This frame holds a slewing drive's worm against its toothed ring, on a post. From the base face and slewing axis, a fixed bearing ring with a 204 mm foot sits 30 mm up; fifteen M16 bolts from below, four M8 screws and two 10 mm dowels join it on a 175 mm circle, round a 145 mm opening. The toothed ring, 322 mm across, turns 34 to 76 mm up; the worm, 66 mm thick, lies 179 mm out and 55 mm up. Each way from its middle come a 72 x 8 mm seal at 86 mm, a 72 x 25 mm needle bearing at 94 mm and a cap at 137 mm, with an 80 x 17.5 mm spigot (a thrust bearing inside it) and M12 screws ±47.5 mm sideways, ±21 mm up. Three M10 x 1 grease nipples face away from the ring, at the worm's middle and 106 mm each way. Loads are 255 kN on either cap and 79 kN on a bearing, in blown rain; 1,500 a year.

The shape is a tube joined to a base ring by a web, which suits a sand casting with one core. On the ring side, a plain oval end would overhang the web by up to 6 mm, between 28 and 55 mm up, and would lock the mould. So iron fills that pocket from the end's widest line down to the web, with 1.5° of draft, and stands out up to 7 mm beside the cap. Ductile iron is chosen because it yields locally under the gust where grey iron would crack.

The core leaves a 77 mm room inside a 90 mm waist, so the wall there is 6.5 mm. The ends flare to 125 mm wide, which gives the cap screws metal beside the 80 mm spigot bores. The web's outer walls have 1.5° of draft.

The seal shoulders are bored to 68 mm, so that the 66 mm worm slides through from one end. Both bearing seats and the dowel holes are finished in one holding, since they set the worm's line and its distance from the ring.

A 164 x 50 mm window lets the teeth reach the worm. Rain that follows them leaves through two 12 mm drains. Slanted 4 mm drillings carry grease from the end nipples to the bearings.

CAD program (FreeCAD, mm):

```python
"""Housing."""

import math
import FreeCAD as App
import Part
from FreeCAD import Vector

AXIS_Z = 55  # worm axis and ball row, above the base face
CENTRES = 179  # ring axis to worm axis
BORE_D = 145
BOLTS = 16
BASE_PCD, BASE_HOLE_D = 175, 17.5
PLUG_ANGLE = 22.5
RING_SCREW_ANGLE = 56.25
RING_SCREW_D = 8
DOWEL_ANGLE = 101.25
DOWEL_D = 10
BASE_D, BASE_H = 204, 30
WEB_R, WEB_CORNER = 105.5, (143, -175)
PAD, WEB_FRONT, WEB_CHAMFER, DRAFT = 2, 34, 24, 1.5
WAIST_R, TUBE_END, FLARE_FROM, FLARE = 45, 137, 58, 24
EAR_R, EAR_H, CROWN_R = 62.5, 60, 46  # the oval of the ends and caps
GEAR_ROOM_R = 164
WINDOW_L, WINDOW_W, WINDOW_TOP = 164, 50, 81  # where the teeth reach the worm
CORE_D, CORE_END, PASS_D, LEAD_IN = 77, 75, 68, 1  # the worm passes the shoulders of the two bearing seals
DRAIN_X, DRAIN_D = 68, 12  # let out the rain, beyond the greased thread
FEED_X, FEED_SLANT, FEED_L = 126, 30, 25  # grease enters at the thrust rollers, passes the needles and leaves under the seal
NIPPLE_X, SPOT_D, SPOT_DEEP = 106, 16, 1  # spot faces
CAP_THREAD, RING_THREAD, TAP_ROOM = 23, 16, 3.5  # depths
CAP_SCREW_Y = 47.5
CAP_SCREW_Z = 21
CAP_SCREW_D = 12
SPIGOT_BORE = 80
NEEDLE_OD = 72
NEEDLE_W = 25
SEAT_D = NEEDLE_OD - 0.02  # K7, at its least
BEARING_SEAL_W = 8
NIPPLE_D = 10
NIPPLE_DRILL, NIPPLE_THREAD, GREASE_WAY_D = 9, 7.5, 4
SEAT_X = 86
NEEDLE_X = SEAT_X + BEARING_SEAL_W
STEP_X = NEEDLE_X + NEEDLE_W
EAR_ANGLE = math.degrees(math.asin(EAR_H / 2 / EAR_R))
CROWN_ANGLE = EAR_ANGLE + math.degrees(math.acos(CROWN_R / EAR_R))
TAP_DRILL = {8: 6.8, 12: 10.2}
BASE_ANGLES = [PLUG_ANGLE + 360 / BOLTS * k for k in range(1, BOLTS)]  # no bolt at PLUG_ANGLE, where a plug closes the bearing ring's filling hole
RING_SCREW_ANGLES = [RING_SCREW_ANGLE + 90 * k for k in range(4)]
DOWEL_ANGLES = [DOWEL_ANGLE, DOWEL_ANGLE + 180]
CAP_SCREWS = [(y, z) for y in (-CAP_SCREW_Y, CAP_SCREW_Y) for z in (-CAP_SCREW_Z, CAP_SCREW_Z)]
NIPPLE_SEATS = [(x, -CENTRES - r + SPOT_DEEP, AXIS_Z) for x, r in ((-NIPPLE_X, EAR_R), (0, WAIST_R), (NIPPLE_X, EAR_R))]


def tan(angle):
    return math.tan(math.radians(angle))


def polar(r, angle):
    return Vector(r * math.cos(math.radians(angle)), r * math.sin(math.radians(angle)), 0)


def arc(r, start, end, centre=Vector(0, 0, 0)):
    return Part.Arc(*[centre + polar(r, a) for a in (start, (start + end) / 2, end)]).toShape()


def joined(arcs):
    """Closed wire of the arcs in turn, with straight lines between them."""
    edges = []
    for a, b in zip(arcs, arcs[1:] + arcs[:1]):
        edges += [a, Part.makeLine(a.Vertexes[-1].Point, b.Vertexes[0].Point)]
    return Part.Wire(edges)


def oval():
    """Outline of the housing's ends, long way along x: the caps' oval, filled down to the web on the ring side."""
    widest, web_top = polar(EAR_R, DRAFT), BASE_H - PAD - AXIS_Z
    foot = Vector(widest.x + (widest.y - web_top) * tan(DRAFT), web_top, 0)  # no pocket above the web, so the mould draws
    return joined([
        arc(EAR_R, DRAFT, EAR_ANGLE),
        arc(CROWN_R, CROWN_ANGLE, 180 - CROWN_ANGLE),
        arc(EAR_R, 180 - EAR_ANGLE, 180 + EAR_ANGLE),
        arc(CROWN_R, 180 + CROWN_ANGLE, 360 - CROWN_ANGLE),
        Part.makeLine(polar(EAR_R, -EAR_ANGLE), foot),
    ])


def web_outline(z, inset=0):
    """The base ring, and its two tangents that run out under the ends of the tube."""
    corner_x, corner_y = WEB_CORNER
    touch = math.atan2(corner_y, corner_x) + math.acos(WEB_R / math.hypot(corner_x, corner_y))
    r, x, front = WEB_R - inset, corner_x - inset, -CENTRES - WEB_FRONT + inset
    y = (r - x * math.cos(touch)) / math.sin(touch)
    touch = math.degrees(touch)
    back = arc(r, touch, 180 - touch)
    sides = Part.makePolygon([
        back.Vertexes[-1].Point, Vector(-x, y, 0), Vector(-x, front, 0),
        Vector(x, front, 0), Vector(x, y, 0), back.Vertexes[0].Point,
    ])
    outline = Part.Wire([back] + sides.Edges)
    outline.translate(Vector(0, 0, z))
    return outline


def window_outline(z, inset=0):
    x, y, r = WINDOW_L / 2 - 3, WINDOW_W / 2 - 3, 3 - inset
    corners = [(x, y), (-x, y), (-x, -y), (x, -y)]
    outline = joined([arc(r, 90 * k, 90 * k + 90, Vector(cx, cy, 0)) for k, (cx, cy) in enumerate(corners)])
    outline.translate(Vector(0, WINDOW_W / 2 - CENTRES, z))
    return outline


def turned(half):
    """Solid of revolution about the worm axis, from the (x, radius) points of its one half."""
    points = [Vector(x, r - CENTRES, AXIS_Z) for x, r in half + [(-x, r) for x, r in reversed(half)]]
    face = Part.Face(Part.makePolygon(points + points[:1]))
    return face.revolve(Vector(0, -CENTRES, AXIS_Z), Vector(1, 0, 0), 360)


def base_ring():
    rim = BASE_D / 2 + PAD
    low = arc(PAD, 150, 90, Vector(rim, 0, 0))
    high = arc(PAD, 270, 210, Vector(rim, BASE_H, 0))
    side = Part.makeLine(low.Vertexes[-1].Point, high.Vertexes[0].Point)
    rest = Part.makePolygon([
        high.Vertexes[-1].Point,
        Vector(BASE_D / 2, BASE_H - PAD / 2, 0), Vector(BASE_D / 2, BASE_H, 0), Vector(0, BASE_H, 0),
        Vector(0, 0, 0), Vector(BASE_D / 2, 0, 0), Vector(BASE_D / 2, PAD / 2, 0),
        low.Vertexes[0].Point,
    ])
    face = Part.Face(Part.Wire([low, side, high] + rest.Edges))
    face.rotate(Vector(0, 0, 0), Vector(1, 0, 0), 90)
    return face.revolve(Vector(0, 0, 0), Vector(0, 0, 1), 360)


def housing_body():
    """Tube, web and base ring, before any hole."""
    end = Part.Face(oval())
    end.Placement = App.Placement(Vector(-TUBE_END, -CENTRES, AXIS_Z), App.Rotation(Vector(1, 1, 1), 120))
    tube = end.extrude(Vector(2 * TUBE_END, 0, 0))
    tube = tube.common(turned([
        (FLARE_FROM, WAIST_R),
        (TUBE_END + 1, WAIST_R + (TUBE_END + 1 - FLARE_FROM) * tan(FLARE)),
        (TUBE_END + 1, 0),
    ]))

    inset = (BASE_H - 2 * PAD) * tan(DRAFT)
    web = Part.makeLoft([web_outline(BASE_H - PAD), web_outline(PAD, inset)], True, True)
    front = [e for e in web.Edges
             if abs(e.CenterOfMass.z - PAD) < 0.01 and e.CenterOfMass.y < -CENTRES - WEB_FRONT + 1]
    web = web.makeChamfer(WEB_CHAMFER, front)
    web = web.common(Part.makeBox(2 * TUBE_END, 4 * CENTRES, 2 * BASE_H, Vector(-TUBE_END, -2 * CENTRES, -BASE_H)))

    gear_room = Part.makeCone(GEAR_ROOM_R, GEAR_ROOM_R + 2 * CROWN_R * tan(DRAFT), 2 * CROWN_R,
                              Vector(0, 0, BASE_H - PAD))
    body = web.fuse(tube).removeSplitter().cut(gear_room)
    return body.fuse(base_ring()).removeSplitter()


def worm_room():
    """The inside of the tube, and its window to the gear ring."""
    room = turned([
        (CORE_END, CORE_D / 2), (CORE_END + (CORE_D - PASS_D) / 2, PASS_D / 2),
        (SEAT_X, PASS_D / 2), (SEAT_X, SEAT_D / 2), (STEP_X, SEAT_D / 2), (STEP_X, SPIGOT_BORE / 2),
        (TUBE_END, SPIGOT_BORE / 2), (TUBE_END + 1, 0),
    ])
    inset = (WINDOW_TOP - BASE_H + PAD) * tan(DRAFT)
    window = Part.makeLoft([window_outline(BASE_H - PAD), window_outline(WINDOW_TOP, inset)], True, True)
    return room.fuse(window)


def feed_way(side):
    """The drilling from a spigot's bore to its nipple."""
    slant = polar(1, FEED_SLANT)
    way = Vector(-side * slant.x, -slant.y, 0)
    start = Vector(side * FEED_X, -CENTRES - SPIGOT_BORE / 2, AXIS_Z) - way * GREASE_WAY_D
    return Part.makeCylinder(GREASE_WAY_D / 2, FEED_L, start, way)


housing = housing_body().cut(worm_room())

holes = [Part.makeCylinder(BORE_D / 2, BASE_H)]
for a in BASE_ANGLES:
    holes.append(Part.makeCylinder(BASE_HOLE_D / 2, BASE_H, polar(BASE_PCD / 2, a)))
for a in RING_SCREW_ANGLES:
    place = polar(BASE_PCD / 2, a)
    holes.append(Part.makeCylinder(TAP_DRILL[RING_SCREW_D] / 2, BASE_H, place))
    holes.append(Part.makeCylinder(RING_SCREW_D / 2, RING_THREAD, place + Vector(0, 0, BASE_H - RING_THREAD)))
for a in DOWEL_ANGLES:
    holes.append(Part.makeCylinder(DOWEL_D / 2, BASE_H, polar(BASE_PCD / 2, a)))
housing = housing.cut(holes)

for side in (1, -1):
    inward = Vector(-side, 0, 0)
    holes = [Part.makeCylinder(DRAIN_D / 2, AXIS_Z, Vector(side * DRAIN_X, -CENTRES, 0)), feed_way(side)]
    for x, d in ((TUBE_END, SPIGOT_BORE), (STEP_X, SEAT_D)):
        holes.append(Part.makeCone(d / 2 + LEAD_IN, d / 2, LEAD_IN / tan(30),
                                   Vector(side * x, -CENTRES, AXIS_Z), inward))
    for y, z in CAP_SCREWS:
        place = Vector(side * TUBE_END, y - CENTRES, AXIS_Z + z)
        holes.append(Part.makeCylinder(TAP_DRILL[CAP_SCREW_D] / 2, CAP_THREAD + TAP_ROOM, place, inward))
        holes.append(Part.makeCylinder(CAP_SCREW_D / 2, CAP_THREAD, place, inward))
    housing = housing.cut(holes)

for seat in NIPPLE_SEATS:
    place = Vector(*seat)
    housing = housing.cut([
        Part.makeCylinder(SPOT_D / 2, 2 * SPOT_DEEP, place, Vector(0, -1, 0)),
        Part.makeCylinder(NIPPLE_D / 2, NIPPLE_THREAD, place, Vector(0, 1, 0)),
        Part.makeCylinder(NIPPLE_DRILL / 2, NIPPLE_THREAD + TAP_ROOM, place, Vector(0, 1, 0)),
    ])

result = housing.removeSplitter()
Part.show(result)
```
